A sealed, oil-filled outdoor transformer relieves overpressure through a small poppet valve, and this part closes the valve's top, keeps rain out of it, backs its spring and guides its poppet. Measured down from the top face of the brass barrel, an M30 × 1.5 outside thread runs to 11 mm, four Ø5 vents are centred at 14.5, a spanner hexagon that must stay free starts at 18, and a Ø3 pin driven in radially at 4.5 locks the setting. The spring, 13 mm outside and 11.6 inside, pushes up with 0.7 N and must end level with the barrel's top; the poppet's Ø6 stem ends 4 mm below that level when shut and must stop after 4 mm of lift, in sun and frost from -40 to +40 °C, on 500 units a year.

The valve opens at under 1 N, so the spring's length must repeat and the stem must not bind. The part is injection moulded in glass-filled PA6, which forms cap, thread, guide and skirt in one piece and doesn't rust.

- **Ceiling:** it lands on the barrel's top when screwed home. That fixes the spring's length, and the same face stops the stem after 4 mm.
- **Guide:** a tube 9 long with a bore of 6.3, widening to 6.5 at its mouth. It holds 5 mm of the shut stem with play to spare, and at 9.9 outside it fits within the spring.
- **Socket:** 9 mm of M30 × 1.5, six turns, with 2 mm of wall outside the thread. It ends 3 mm above the vents.
- **Skirt:** Ø50, reaching 17 mm down. It covers the vents fully and stops 1 mm above the hexagon.
- **Pin hole:** Ø3, through skirt and socket on one side.

Sixteen low ribs give fingers a grip. The tall walls have draft.

CAD program (CadQuery, mm):

```python
"""Valve hood. Ribbed rain hood: it screws on the barrel, seats the spring and guides the poppet. Its ceiling is z = 0.
Once it is home, the barrel is drilled through its hole and pinned, so that the valve keeps its setting and unscrews whole."""

import math

import cadquery as cq

ROOT_R = 0.5  # at the roots of the grip ribs
VALVE_BARREL = 30
VALVE_BORE = 14
POPPET_STEM = 6
HOOD_D, HOOD_H, HOOD_RIBS = 50, 20, 16
HOOD_WALL, HOOD_SOCKET = 3, 9
HOOD_PIN_D = 3
HOOD_PIN_DROP = 4.5


def outline(corners):
    """A closed outline through corners (u, v), or (u, v, radius) where a corner is rounded."""
    points = [c[:2] for c in corners]
    sketch = cq.Sketch().polygon(points + points[:1])
    for corner in corners:
        if len(corner) == 3:
            nearest = cq.selectors.NearestToPointSelector((*corner[:2], 0))
            sketch = sketch.reset().vertices(nearest).fillet(corner[2])
    return sketch.reset()


def half_section(*corners):
    """The section (radius, z) of a round piece."""
    return cq.Workplane("XZ").placeSketch(outline(corners))


def hood_pin_hole():
    """From the valve's chamber outward to the rear. z = 0 is the barrel's top."""
    return (
        cq.Workplane("XZ", origin=(0, VALVE_BORE / 2, -HOOD_PIN_DROP))
        .circle(HOOD_PIN_D / 2)
        .extrude(-HOOD_D)
    )


r, skirt, draft, socket, guide = HOOD_D / 2, HOOD_WALL - HOOD_H, 0.4, -HOOD_SOCKET, POPPET_STEM / 2 + 0.15
barrel = VALVE_BARREL / 2


def is_rib_root(edge):
    """Where a rib's flanks and top meet the outside of the skirt."""
    c = edge.Center()
    return (
        edge.geomType() != "LINE"
        and skirt + 1 < c.z < 1
        and r - draft < math.hypot(c.x, c.y) < r
    )


hood = half_section(
    (0, HOOD_WALL), (r - draft, HOOD_WALL, 2), (r, skirt), (r - 2.8, skirt),
    (r - 2.8 - draft, 0, 0.7), (barrel + 2.1, 0, 0.7), (barrel + 2, socket), (barrel, socket),
    (barrel, 0, 0.7), (guide + 1.8, 0, 0.6), (guide + 1.6, socket), (guide + 0.1, socket),
    (guide, 0, 0.6), (0, 0),
).revolve(360, (0, 0, 0), (0, 1, 0))

ribs = (
    cq.Workplane("XY", origin=(0, 0, skirt))
    .polarArray(r - 0.75, 180 / HOOD_RIBS, 360, HOOD_RIBS)
    .eachpoint(cq.Solid.makeCone(1.2, 1, -skirt), useLocalCoordinates=True)
)
hood = hood.union(ribs)
hood = hood.edges().filter(is_rib_root).fillet(ROOT_R)
hood = hood.cut(hood_pin_hole())

result = hood
```
